- Ties a wooden arm to the side of a rover, where the arm comes out of the body. The arm carries a search coil far outside.
- Datum: the corner between the wall's outer face and the arm's top face, which are square to each other.
- Wall: 6 mm plywood, with an M4 nut 14 up.
- Arm: beech, 28 wide and 12 thick, with a hole for an M4 bolt 14 out.
- Both fixings lie on the arm's centre line, and their hex keys need a straight way in.
- A 10 N knock at the coil's outer edge, worked back through the arm, gives at most 120 N down or 57 N up at the arm's bolt.
- Mud, wet grass and sun.
- Yearly need: four.

An angle of sheet does this with one fold. The worst load is 120 N, acting 13 mm from the middle of the upright leg. With 2 mm sheet, 20 mm wide, the fold sees 120 × 13 / 13.3 mm³ = 117 MPa. Aluminium 5052-H32 yields at about 190 MPa, folds without cracking at a 2 mm inside radius and stands mud unpainted.

Both legs are 22 mm long, with a 4.5 mm hole 14 mm from the corner. That keeps the 7.6 mm screw heads clear of the bend and of each other's hex key, and leaves almost 6 mm of metal beyond each hole. At 20 mm the brace is narrower than the arm, so no edge sticks out to catch grass.

The laser cuts the outline and both holes in the flat, and the brake makes the fold.

The model, in CadQuery:

```python
"""Arm brace."""

import cadquery as cq

M4_HOLE = 4.5
BRACE_LEG, BRACE_W, BRACE_T, BRACE_R, BRACE_HOLE = 22, 20, 2, 2, 14

brace = (
    cq.Workplane("XZ")
    .moveTo(BRACE_R + BRACE_T, 0)
    .lineTo(BRACE_LEG, 0)
    .lineTo(BRACE_LEG, BRACE_T)
    .lineTo(BRACE_T + BRACE_R, BRACE_T)
    .tangentArcPoint((BRACE_T, BRACE_T + BRACE_R), relative=False)
    .lineTo(BRACE_T, BRACE_LEG)
    .lineTo(0, BRACE_LEG)
    .lineTo(0, BRACE_R + BRACE_T)
    .tangentArcPoint((BRACE_R + BRACE_T, 0), relative=False)
    .close()
    .extrude(BRACE_W / 2, both=True)
)

brace = brace.cut(
    cq.Workplane("XY").moveTo(BRACE_HOLE, 0).circle(M4_HOLE / 2).extrude(BRACE_T)
).cut(
    cq.Workplane("YZ").moveTo(0, BRACE_HOLE).circle(M4_HOLE / 2).extrude(BRACE_T)
)

result = brace
```
